Above the pump of a pool-cleaning robot, the water jet leaves through a hole in the hood. This part guards the hole. Depths are measured down from the hood's outer face.

Requirements:
- Fit a 76 mm hole in 2.6 mm sheet, and hide its edge.
- No opening wider than 6 mm, since children reach for it. The pump's shaft ends 21 mm down.
- Pass 23 m³/h at no more than 3.5 m/s.
- A ring inside the hood clamps the sheet from below. Its shelf is 10 mm down, with 77.4 mm bore above it and a 72 mm opening through it. Four 3.2 mm holes are on a 33.5 mm radius, at 45° to the robot's axes. Four notches in its top edge, 3 mm wide and 2 mm deep, lie on those axes.
- No fasteners to be seen or undone from outside.
- Air caught under the hood around the hole must escape.
- Full sun and chlorinated water.
- 2,000 a year.

Sun all day decides for ASA, and the many slots decide for moulding.

The slots are 5.4 mm wide at 8.4 mm pitch, eight in a row, and a 4 mm bar across the middle splits them into sixteen openings. They narrow by 1° downward, which lets the mould open. Together they leave about 2,100 mm² at the top and 2,010 mm² at their lower end, so 23 m³/h passes at 3.2 m/s at most.

The rim is 83 mm across and laps 3.5 mm over the sheet all round. A 75.7 mm plug drops through the hole, and its skirt stands on the clamping ring's shelf, 10 mm down.

Four bosses on the 33.5 mm radius take 2.9 mm thread-forming screws from below. Their holes stop level with the hood's face, so 3.5 mm of closed plastic stays above them.

Four notches, 3 mm wide, cut through the skirt in line with those of the ring. They let out the air that would otherwise stay under the highest part of the hood.

The part in build123d (millimetres):

```python
"""Grille, at its height in the robot: z points up, and the hood's outer face lies at z = OUTLET_Z."""

import math
from build123d import *

DRAFT = 1  # on moulded walls
FINE_DRAFT = 0.6  # on deep walls, ribs and bores
PILOT = {2.9: 2.3, 3.5: 2.8, 4.2: 3.4}  # cored holes for the thread-forming screws
HOOD_WALL = 2.6
OUTLET_Z = 284
OUTLET_HOLE = 76
GRILLE_D, GRILLE_T, GRILLE_OPEN = 83, 3.5, 68
GRILLE_SLOTS, GRILLE_PITCH, GRILLE_SLOT, GRILLE_BAR = 8, 8.4, 5.4, 4
GRILLE_UNDER, GRILLE_FOOT, GRILLE_SCREWS, GRILLE_SCREW_R = 282, 274, 4, 33.5
VENT_W = 3


def slope(height, angle=FINE_DRAFT):
    return abs(height) * math.tan(math.radians(angle))


def outline(*corners, plane=Plane.XZ):
    """A sketch through the corners; on XZ they are (radius, z) of a piece that is revolved. A third size rounds its corner."""
    with BuildSketch(plane) as sketch:
        Polygon(*[corner[:2] for corner in corners], align=None)
        for x, y, radius in [corner for corner in corners if len(corner) == 3]:
            fillet(sketch.vertices().sort_by_distance((x, y))[0], radius)
    return sketch.sketch


def boss(d, root, tip, draft=FINE_DRAFT, mode=Mode.ADD):
    """A round boss or cored hole along z, d across at its root and narrower at its tip."""
    ends = (d / 2, d / 2 - slope(tip - root, draft))[:: 1 if tip > root else -1]
    with Locations((0, 0, (root + tip) / 2)):
        if draft:
            Cone(*ends, abs(tip - root), mode=mode)
        else:
            Cylinder(d / 2, abs(tip - root), mode=mode)


def bore(d, start, end, draft=0):
    boss(d, start, end, draft, Mode.SUBTRACT)


def pilot(screw, mouth, end):
    """The cored hole for a thread-forming screw, at its size half way in."""
    bore(PILOT[screw] + slope(end - mouth), mouth, end, FINE_DRAFT)


def pad(size, corner, root, tip, draft=FINE_DRAFT, mode=Mode.ADD):
    """A rectangular pad, rib or pocket along z, of that size at its root and smaller at its tip."""
    less = slope(tip - root, draft)
    with BuildPart(mode=Mode.PRIVATE) as block:
        for z, k in ((root, 0), (tip, less)):
            with BuildSketch(Plane.XY.offset(z)):
                if corner:
                    RectangleRounded(size[0] - 2 * k, size[1] - 2 * k, corner - k)
                else:
                    Rectangle(size[0] - 2 * k, size[1] - 2 * k)
        loft(ruled=True)
    add(block.part, mode=mode)


def edges_at(part, z, radius=None):
    """The edges that lie at that height, or of these the circles of about that radius."""
    level = [e for e in part.edges() if all(abs((e @ t).Z - z) < 0.01 for t in (0, 0.5, 1))]
    return [e for e in level if radius is None or e.geom_type == GeomType.CIRCLE and abs(e.radius - radius) < 0.3]


top, seat, open_r = OUTLET_Z + GRILLE_T, OUTLET_HOLE / 2 - 0.15, GRILLE_OPEN / 2
with BuildPart() as grille:
    revolve(outline((0, GRILLE_UNDER), (seat - 2, GRILLE_UNDER), (seat - 1.8, GRILLE_FOOT), (seat - 0.6, GRILLE_FOOT), (seat - 0.15, GRILLE_FOOT + 1), (seat, OUTLET_Z),
                    (GRILLE_D / 2, OUTLET_Z), (GRILLE_D / 2 - 0.1, top), (0, top)), Axis.Z)
    fillet(edges_at(grille, top), 2.2)
    with BuildSketch(Plane.XY.offset(top)) as slots:
        with GridLocations(GRILLE_PITCH, 0, GRILLE_SLOTS, 1):
            Rectangle(GRILLE_SLOT, GRILLE_OPEN)
        Circle(open_r, mode=Mode.INTERSECT)
        Rectangle(GRILLE_D, GRILLE_BAR, mode=Mode.SUBTRACT)
        with PolarLocations(GRILLE_SCREW_R, GRILLE_SCREWS, 45):
            Circle(3.6, mode=Mode.SUBTRACT)
    extrude(amount=GRILLE_UNDER - top, taper=DRAFT, mode=Mode.SUBTRACT)
    with PolarLocations(GRILLE_SCREW_R, GRILLE_SCREWS, 45):
        boss(6.4, GRILLE_UNDER, GRILLE_FOOT)
        pilot(2.9, GRILLE_FOOT, OUTLET_Z)
    with PolarLocations(seat - 1, GRILLE_SCREWS):
        pad((4, VENT_W), 0, GRILLE_FOOT, OUTLET_Z - HOOD_WALL, DRAFT, Mode.SUBTRACT)

result = grille.part
```
